A folded steel latch swings through 38 degrees on the end of a power box. This part is its hinge.

- Datum: the latch's middle, along the hinge axis.
- Four fixed ears have 5.0 mm holes in line. They stand at 7 to 11 mm and 17 to 21 mm on both sides.
- The latch's two cheeks lie outside the ears, with 5.1 mm holes. Their outer faces are at ±23 mm.
- A torsion spring with a 5.6 mm bore, which tightens to 5.5 mm when the latch is pressed, sits between the inner ears.
- Load across the axis: less than 50 N.
- It goes in from one side only, after latch and spring are in place, and must not work its way out.
- Room beyond each cheek: 6 mm.
- Indoors, 20,000 a year.

Assembly from one side calls for a head at one end and something small to secure the other. A plain pin with a head and a clip groove does that, and the latch can still be taken off.

The pin is cold-headed from C10C steel, which wastes no metal, and zinc plated. Its shank is 4.9 mm: 0.1 mm free in the ears and clear of the spring's bore. The load is small; even if one section took all 50 N in shear, it would see 50 / 18.9 = 2.65 MPa.

The head is 8 mm across and 1.5 mm high, small enough to form in one blow and wide enough to cover the cheek's hole.

The shank is 49.5 mm long. A rolled groove, 4 mm in diameter and 0.75 mm wide, starts 46.6 mm from the head. A standard DIN 6799 clip there leaves the 46 mm latch about 0.6 mm of end play, so it can't bind. This clip, size 4, is listed for shafts of 5 to 7 mm; on 4.9 mm its shoulder is 0.45 mm high instead of 0.5 mm. That is enough here, because a sideways push on the latch goes from its cheeks into the ears, and not through the clip. Both ends have 0.5 mm chamfers, and the plain one finds its way through six holes.

CAD program (FreeCAD, mm):

```python
"""Latch pin.

z = 0 is the underside of the head, 23.1 mm from the latch's middle; the shank points to -z.
"""

import FreeCAD as App
import Part
from FreeCAD import Vector

PIN_D = 4.9
PIN_HEAD = (8, 1.5)
CLIP_GROOVE = (4, 0.75)
LATCH_W = 46
PIN_L = LATCH_W + 3.5
PIN_CHAMFER = 0.5
GROOVE_AT = LATCH_W + 0.6

groove_base = Vector(0, 0, -GROOVE_AT - CLIP_GROOVE[1])
groove = Part.makeCylinder(PIN_D, CLIP_GROOVE[1], groove_base).cut(
    Part.makeCylinder(CLIP_GROOVE[0] / 2, CLIP_GROOVE[1], groove_base)
)

head = Part.makeCylinder(PIN_HEAD[0] / 2, PIN_HEAD[1])
shank = Part.makeCylinder(PIN_D / 2, PIN_L, Vector(0, 0, -PIN_L))
pin = head.fuse(shank).removeSplitter().Solids[0]

end_edges = [
    e
    for e in pin.Edges
    if abs(e.CenterOfMass.z - PIN_HEAD[1]) < 1e-4 or abs(e.CenterOfMass.z + PIN_L) < 1e-4
]
pin = pin.makeChamfer(PIN_CHAMFER, end_edges).cut(groove)

result = pin
Part.show(result)
```
